- Two kingpins stand on a ceiling vehicle's deck and join it to its bogies. This piece ties them together above their pedestals and holds the cable loops that go up to the bogies.
- Datum: midway between the kingpins; x along the rail, y across.
- Kingpins: 30 across, at x ±205. Four M6 screws round each, on a 52 circle at 45°, pass through this piece and the pedestals, which are 70 across.
- A post with a foot 48 across, at x −36, is lowered through it later.
- Cable clips, M4: (125, 8.5), (12, 69), (±72, −58), (±125, ±74.5).
- A 13 mm cable bundle along x is tied down at (125, 56).
- Load: each bogie pushes its kingpin with up to 165 N, about 90 above this piece.
- Clean room. 300 a year.

One flat plate can do both jobs, so I mill it from 6061-T6, 8 mm thick, and anodise it.

It is 480 mm long. The ends are as wide as the pedestals, 70 mm, with 30.2 mm holes that slip over the kingpins and 6.6 mm holes for the screws that clamp the whole stack.

The post's foot reaches 36 + 24 = 60 mm from the middle. A centre hole of 124 mm lets it pass with 2 mm to spare and leaves room for cables. Round the hole the plate widens to 152 mm, which keeps a rim of 14 mm, and the clip at (12, 69) sits in the middle of that rim.

Four arms, 20 mm wide, reach out to y ±82 for the outer clips. All clip holes are tapped M4 in the plate, and two 4.5 mm holes beside the bundle take its tie.

CAD program (FreeCAD, mm):

```python
"""Lower link."""

import math
import FreeCAD as App
import Part
from FreeCAD import Vector


def grid(xs, ys):
    return [(x, y) for x in xs for y in ys]


def both(half, middle=0):
    return (middle - half, middle + half)


def polar(radius, angle):
    return (radius * math.cos(math.radians(angle)), radius * math.sin(math.radians(angle)))


def circle(diameter, count, start=0):
    return [polar(diameter / 2, start + 360 * k / count) for k in range(count)]


def swung(points, angle):
    c, s = polar(1, angle)
    return [(c * x - s * y, s * x + c * y, *radius) for x, y, *radius in points]


def about(centres, pattern):
    return [(cx + x, cy + y) for cx, cy in centres for x, y in pattern]


def tie_holes(ties):
    """A hole on each side of the bundle."""
    return [spot for x, y, heading, bundle in ties for spot in about([(x, y)], swung(grid([0], both(bundle / 2 + TIE_HOLE - 1)), heading))]


CLEAR = {2.5: 2.9, 3: 3.4, 4: 4.5, 5: 5.5, 6: 6.6}
TIE_HOLE = 4.5
BOGIE_X = 205
KINGPINS = grid(both(BOGIE_X), [0])
KINGPIN_D, KINGPIN_FLANGE, KINGPIN_SCREWS = 30, 70, circle(52, 4, 45)
LINK_T = 8
LINK_ARM_X, LINK_ARM_Y = 125, 82  # arms that carry the clips of the pickups' loops
BOGIES = {"front": (-1, 9, -37), "rear": (1, 0, 22)}
LINK_TIE = (LINK_ARM_X, 56, 0, 13)
LINK_CLIPS = {"rear travel loop, link": (LINK_ARM_X, 8.5, 0, 13), "front travel loop, link": (12, 69, 186, 13),
              **{f"{end} loom, link": (72 * side, -58, 90 * side, 6) for end, (side, *_) in BOGIES.items()},
              **{f"{end} {flank} pickup clip": (LINK_ARM_X * side, y, 180 * (y < 0), 5) for end, (side, *_) in BOGIES.items() for flank, y in zip(("near", "far"), both(74.5))}}
CENTRE = [(0, 0)]


def outline(points):
    """A face through rounded corners (x, y, radius)."""
    corners = [Vector(x, y, 0) for x, y, _ in points]
    arcs = []
    for k, (_, _, radius) in enumerate(points):
        corner = corners[k]
        back = (corners[k - 1] - corner).normalize()
        ahead = (corners[(k + 1) % len(corners)] - corner).normalize()
        angle = back.getAngle(ahead) / 2
        reach = radius / math.tan(angle)
        middle = corner + (back + ahead).normalize() * (radius / math.sin(angle) - radius)
        arcs.append((corner + back * reach, middle, corner + ahead * reach))
    edges = []
    for k, (start, middle, end) in enumerate(arcs):
        edges.append(Part.Arc(start, middle, end).toShape())
        edges.append(Part.LineSegment(end, arcs[(k + 1) % len(arcs)][0]).toShape())
    return Part.Face(Part.Wire(edges))


def mirrored_y(half):
    """Closes an outline that is given on one side of the x axis."""
    return half + [(x, -y, *r) for x, y, *r in reversed(half)]


def mirrored_x(half):
    return half + [(-x, y, *r) for x, y, *r in reversed(half)]


def prism(points, span):
    start, end = span
    face = outline(points)
    face.translate(Vector(0, 0, start))
    return face.extrude(Vector(0, 0, end - start))


def holes(diameter, span, at=CENTRE):
    start, end = span
    return [Part.makeCylinder(diameter / 2, end - start + 2, Vector(x, y, start - 1)) for x, y in at]


through, half = (0, LINK_T), KINGPIN_FLANGE / 2
inner, outer = both(10, LINK_ARM_X)
quarter = [(BOGIE_X + half, half, 30), (outer, half, 8), (outer, LINK_ARM_Y, 5), (inner, LINK_ARM_Y, 5), (inner, half, 6.5), (72, 76, 20)]
part = prism(mirrored_y(mirrored_x(quarter)), through)
part = part.cut(
    holes(124, through)
    + holes(KINGPIN_D + 0.2, through, KINGPINS)
    + holes(CLEAR[6], through, about(KINGPINS, KINGPIN_SCREWS))
    + holes(4, through, [(x, y) for x, y, *_ in LINK_CLIPS.values()])
    + holes(TIE_HOLE, through, tie_holes([LINK_TIE]))
)

result = part
Part.show(result)
```
